Please design the shaft of a flooded outrunner motor that drives a boat's propeller at 3,800 rpm in fresh or salt water; 80 a year. The propeller is screwed to the magnet bell, so the shaft carries no drive torque. It centres the bell and holds it against 55 N of reverse thrust, which pulls aft.

Datum: the bell's after face, distances measured forward. The bell's 6.0 mm bore runs from 0 to 7. Two plain bushes, 6.02 mm in the bore when wet, lie at 7.25 to 19.25 and 37.25 to 49.25. Ahead of them comes a 1.6 mm washer with 0.25 mm of end float, then a 0.7 mm DIN 6799-5 clip, which must come off for service. Behind the bell, the propeller has a pocket 9.6 mm across and 2.3 mm deep.

Wet bushes and salt water call for stainless 316, turned from bar in one piece, then passivated.

The journal is 5.95 mm, which leaves 0.07 mm in the bushes for a film of water. Where the bell sits, the diameter steps up to a knurled 6.03 mm over 6 mm of length and presses into the 6.0 mm bore.

Reverse thrust shouldn't rest on that press fit alone. A head 9 mm across and 2 mm thick bears on the bell's after face and fits the propeller's pocket with 0.3 mm to spare. At the other end a groove, 5 mm in diameter and 0.75 mm wide, starts 51.1 mm forward and takes the clip. The neck sees 55/19.6 = 2.8 MPa.

Beyond the groove 3.4 mm of shaft remains to back the clip. The tip has a 0.5 mm chamfer to enter the bushes. Overall length is 57.25 mm.

CAD program (CadQuery, mm):

```python
"""Shaft, along X, which points aft. The bell's after face, from which the brief measures forward, is at x = BELL_FACE = 35.25."""

import cadquery as cq

BASE_T = 10
SPIGOT_L = 2
TUBE_L = 26
BUSH_FLANGE_T = 2
END_FLOAT = 0.25
BELL_END = 7
BELL_X = TUBE_L + BUSH_FLANGE_T + END_FLOAT
BELL_FACE = BELL_X + BELL_END
THRUST_WASHER_X = -BASE_T - SPIGOT_L - BUSH_FLANGE_T - END_FLOAT
CLIP_X = THRUST_WASHER_X - 1.6
JOURNAL_D, SHAFT_SEAT_D, SHAFT_HEAD_D, SHAFT_HEAD_T, SHAFT_NOSE, GROOVE_D, GROOVE_W = 5.95, 6.03, 9, 2, -20, 5, 0.75  # the seat is knurled; groove for DIN 6799-5

r, seat, end = JOURNAL_D / 2, SHAFT_SEAT_D / 2, BELL_FACE + SHAFT_HEAD_T
shaft = (
    cq.Workplane("XY")
    .polyline([
        (SHAFT_NOSE, 0), (end, 0), (end, SHAFT_HEAD_D / 2), (BELL_FACE, SHAFT_HEAD_D / 2),
        (BELL_FACE, seat), (BELL_X + 1, seat), (BELL_X + 0.5, r),
        (CLIP_X, r), (CLIP_X, GROOVE_D / 2), (CLIP_X - GROOVE_W, GROOVE_D / 2), (CLIP_X - GROOVE_W, r),
        (SHAFT_NOSE + 0.5, r), (SHAFT_NOSE, r - 0.5),
    ])
    .close()
    .revolve(360, (0, 0, 0), (1, 0, 0))
)

result = shaft
```
